Please design the left frame wall of a shuttle launcher. It carries the feeder and one side of the tilting head. Coordinates are x forward, z up from the floor; the inner face is at y 54.

- Base, top at z 55: locating slots at x −151 to −141 and 1 to 10; M4 from below at x −70 and −12, y 66.
- Head pivot: 10 mm bush at (30, 180). A 7 mm stop screw on the head, 26 mm from the pivot and 190° round from the shot, must stop 1° beyond −15° and +35°.
- Cranks: M6 at (−86, 237) and (−86, 156).
- Feed motor outside: shaft at (−115.4, 196.5), M4 at x −130.4 and −100.4, z 183.5 and 231.5.
- Bridge: M4 at x −138 and −92, z 340. Bulkhead: M4 at x −32, z 228 and 262.
- Rear covers: M4 at y 68, z 130 and 300, seat x −152.
- Axle: 10 mm at (−146, 62.5).
- Jaw ramp inside: 2.9 mm tapping screws from outside at x −138, z 305 and 325.
- Feed sensor outside: it looks through at (−115.3, 149.8), M3 at (−115.3, 138.8).
- Cable grommet: 16 mm hole at (−136, 146).
- Feeder's finger post, inside: its M4 button-head screw at (−23, 182) is put in and driven through this wall.
- Battery, 54 mm wide at x −110, passes through up to z 118.

Loads: 125 N lift at the bridge, 9 N m at the stop. 2,000 a year.

All the shaft positions lie in one plane, so putting them in one flat sheet keeps the gear centres true. I take 2 mm DC01, laser-cut, bent and then drilled in a jig.

Two flanges turn outward. The foot takes the base screws and the rear one the covers, both in clinch nuts. Two tabs drop into the base's slots and locate the plate before any screw is in. A notch open at the bottom lets the battery pass.

The head's stop costs no extra piece on this plate: an arc slot, 8 mm wide, round the pivot. At 9 N m the screw presses on its end with 9/0.026 = 346 N. The round head meets the flat end only along a line 2 mm long, so the steel yields there until the dent carries the force. At about 600 MPa, three times the yield of DC01, the dent is 346/(2 × 600) = 0.29 mm wide and 0.29²/(8 × 3.5) = 0.003 mm deep, so the stop holds its angle.

The feed motor's shaft has a 14 mm hole, so the motor sits outside, held by screws from inside. Three 44 mm windows are cut in the web. The cut edges are brushed by hand before powder coating.

The part in CadQuery (millimetres):

```python
"""Left plate. The ends of the curved slot are the head's hard stops; the screw of the finger's post is driven through the hole behind it."""

from math import cos, degrees, radians, sin
import cadquery as cq

SHEET = 2
PLATE = 3
M3_CLEAR = 3.4
M4_CLEAR = 4.5
CLINCH = {3: 4.2, 4: 5.4}  # self-clinching nuts: hole
MODULE = 1
BACK_SCREW_Y, BACK_SCREW_Z, BACK_PAD = 68, (130, 300), (-156, -152)
AXLE_X = -146
AXLE_D = 10
ROAD_D = 125
BASE_Z = 52
BASE_TOP = BASE_Z + PLATE
FRAME_Y = 54  # inner faces of the side plates
FRAME_OUT = FRAME_Y + SHEET
FRAME_TOP, FRAME_STEP, FRAME_FOOT, FRAME_FOOT_X = 354, (-79, 276), 73, (-80, -2)
FOOT_SCREW_X = (-70, -12)
FOOT_SCREW_Y = 66
FRAME_TABS = [(-151, -141), (1, 10)]
BRIDGE_SCREW_X = (-138, -92)
BRIDGE_SCREW_Z = 340
BULKHEAD_SCREW = (-32, (228, 262))
BATTERY_AT = (-110, 0)
BATTERY = (54, 146, 58)
STRAP_T = 1
CUSHION = 2
BATTERY_Z = BASE_TOP + CUSHION
GROMMET_AT, GROMMET_D = (-136, 146), 16
SENSOR_PITCH = 11
SENSOR_EYE = 6
TILT_AT = (30, 180)
TILT_RANGE = (-15, 35)
TILT_STOP_R, TILT_STOP_HEAD, TILT_OVERRUN = 26, 7, 1
SECTOR_WAY = 190
PINION_TEETH = 24
WORM_HOLES = [(x, y) for x in (-35, 13) for y in (-15, 15)]
CRANK_TEETH = 76
CRANK_X = -86
CRANK_R = 30
FEED_Z = 196.5
FEED_MESH = 54
FEED_INDEX = 168
GRIPPER_Z = 311.5
SHIM = 0.5
JAW_Z = GRIPPER_Z + SHIM + 3
RAMP_Z = JAW_Z
RAMP_SCREWS = [(-138, -10), (-138, 10)]
FINGER_POST_AT = (-23, 182)


def polar(r, angle, u=0, v=0):
    return u + r * cos(radians(angle)), v + r * sin(radians(angle))


def at_y(y):
    """Sketch plane (x, z) that looks to -y."""
    return cq.Workplane("XZ", origin=(0, y, 0))


FEED_REACH = MODULE * (CRANK_TEETH + PINION_TEETH) / 2
FEED_AT = (CRANK_X - polar(FEED_REACH, FEED_MESH)[0], FEED_Z)
CRANK_Z = [FEED_Z + side * polar(FEED_REACH, FEED_MESH)[1] for side in (1, -1)]
FEED_MOTOR_HOLES = [(FEED_AT[0] + y, FEED_AT[1] - x) for x, y in WORM_HOLES]
INDEX_EYE = polar(CRANK_R, -FEED_INDEX, CRANK_X, CRANK_Z[1])


def tab(start, out, length, t, height, r=3):
    """A plain flange whose tip stands height above the inside face."""
    out = cq.Vector(*out)
    plane = cq.Plane(origin=start, xDir=out, normal=out.cross(cq.Vector(0, 1, 0)))
    return (
        cq.Workplane(plane)
        .moveTo(0, 0)
        .threePointArc(polar(t, -45, 0, t), (t, t))
        .lineTo(t, height)
        .lineTo(2 * t, height)
        .lineTo(2 * t, t)
        .threePointArc(polar(2 * t, -45, 0, t), (0, -t))
        .close()
        .extrude(length)
        .edges(cq.selectors.ParallelDirSelector(out))
        .fillet(r)
    )


def side_plate(holes):
    """Two tabs locate it in the base; the rear one takes the axle's thrust. The battery slides out sideways through the notch in its foot."""
    back, foot, (px, pz), (step_x, step_z) = BACK_PAD[0] + 4 + 2 * SHEET, BASE_TOP + 2 * SHEET, TILT_AT, FRAME_STEP
    near, far, high = BATTERY_AT[0] + BATTERY[0] / 2 + 0.8, BATTERY_AT[0] - BATTERY[0] / 2 - 0.8, BATTERY_Z + BATTERY[2] + CUSHION + STRAP_T + 1
    (x0, x1), (x2, x3) = FRAME_TABS
    # corners (x, z), or (x, z, radius) where they are rounded
    edge = [(AXLE_X - 9, BASE_TOP), (x0, BASE_TOP), (x0, BASE_Z, 1), (x1, BASE_Z, 1), (x1, BASE_TOP), (far, BASE_TOP), (far, high, 2), (near, high, 2), (near, foot),
            (x2, foot), (x2, BASE_Z, 1), (x3, BASE_Z, 1), (x3, 148, 15), (px + 12.7, pz, 9),
            (px - 30, pz + 28, 15), (BULKHEAD_SCREW[0] + 9, 214, 10), (BULKHEAD_SCREW[0] + 9, step_z, 5), (step_x, step_z, 3), (step_x, FRAME_TOP, 3), (back, FRAME_TOP, 3), (back, 76, 2), (AXLE_X - 9, 70, 2)]
    plate = at_y(FRAME_OUT).polyline([c[:2] for c in edge]).close().extrude(SHEET)
    for x, z, r in (c for c in edge if len(c) == 3):
        corner = cq.selectors.NearestToPointSelector((x, FRAME_Y + SHEET / 2, z))
        plate = plate.edges("|Y").edges(corner).fillet(r)

    for d, centres in holes:
        plate = plate.cut(at_y(FRAME_OUT).pushPoints(centres).circle(d / 2).extrude(SHEET))

    foot_tab = tab((FRAME_FOOT_X[0], FRAME_OUT, foot), (0, 0, -1), FRAME_FOOT_X[1] - FRAME_FOOT_X[0], SHEET, FRAME_FOOT - FRAME_OUT)
    foot_holes = (
        cq.Workplane("XY", origin=(0, 0, BASE_TOP))
        .pushPoints([(x, FOOT_SCREW_Y) for x in FOOT_SCREW_X])
        .circle(CLINCH[4] / 2)
        .extrude(SHEET)
    )
    low, top = BACK_SCREW_Z[0] - 30, BACK_SCREW_Z[1] + 20
    back_tab = tab((back, FRAME_OUT, top), (-1, 0, 0), top - low, SHEET, BACK_SCREW_Y + 7 - FRAME_OUT)
    back_holes = (
        cq.Workplane("YZ", origin=(BACK_PAD[1], 0, 0))
        .pushPoints([(BACK_SCREW_Y, z) for z in BACK_SCREW_Z])
        .circle(CLINCH[4] / 2)
        .extrude(SHEET)
    )
    return plate.union(foot_tab.cut(foot_holes)).union(back_tab.cut(back_holes))


def arc_window(r0, r1, first, last):
    middle = (first + last) / 2
    return (
        at_y(FRAME_OUT)
        .moveTo(*polar(r0, first, *TILT_AT))
        .lineTo(*polar(r1, first, *TILT_AT))
        .threePointArc(polar(r1, middle, *TILT_AT), polar(r1, last, *TILT_AT))
        .lineTo(*polar(r0, last, *TILT_AT))
        .threePointArc(polar(r0, middle, *TILT_AT), polar(r0, first, *TILT_AT))
        .close()
        .extrude(SHEET)
        .edges("|Y")
        .fillet(1.5)
    )


beyond = TILT_OVERRUN + degrees(TILT_STOP_HEAD / 2 / TILT_STOP_R)
stop = arc_window(TILT_STOP_R - TILT_STOP_HEAD / 2 - 0.5, TILT_STOP_R + TILT_STOP_HEAD / 2 + 0.5, SECTOR_WAY + TILT_RANGE[0] - beyond, SECTOR_WAY + TILT_RANGE[1] + beyond)

holes = [  # diameter, centres
    (AXLE_D + 0.3, [(AXLE_X, ROAD_D / 2)]),
    (10, [TILT_AT, FINGER_POST_AT]),
    (GROMMET_D, [GROMMET_AT]),
    (M3_CLEAR, [(x, RAMP_Z + z) for x, z in RAMP_SCREWS]),
    (M4_CLEAR, [(BULKHEAD_SCREW[0], z) for z in BULKHEAD_SCREW[1]] + FEED_MOTOR_HOLES),
    (SENSOR_EYE, [INDEX_EYE]),
    (CLINCH[3], [polar(SENSOR_PITCH, 270, *INDEX_EYE)]),
    (CLINCH[4], [(x, BRIDGE_SCREW_Z) for x in BRIDGE_SCREW_X]),
    (14, [FEED_AT]),
    (6.1, [(CRANK_X, z) for z in CRANK_Z]),
    (44, [(-36, 148), (-45, 98), (-112, 276)]),
]

result = side_plate(holes).cut(stop)
```
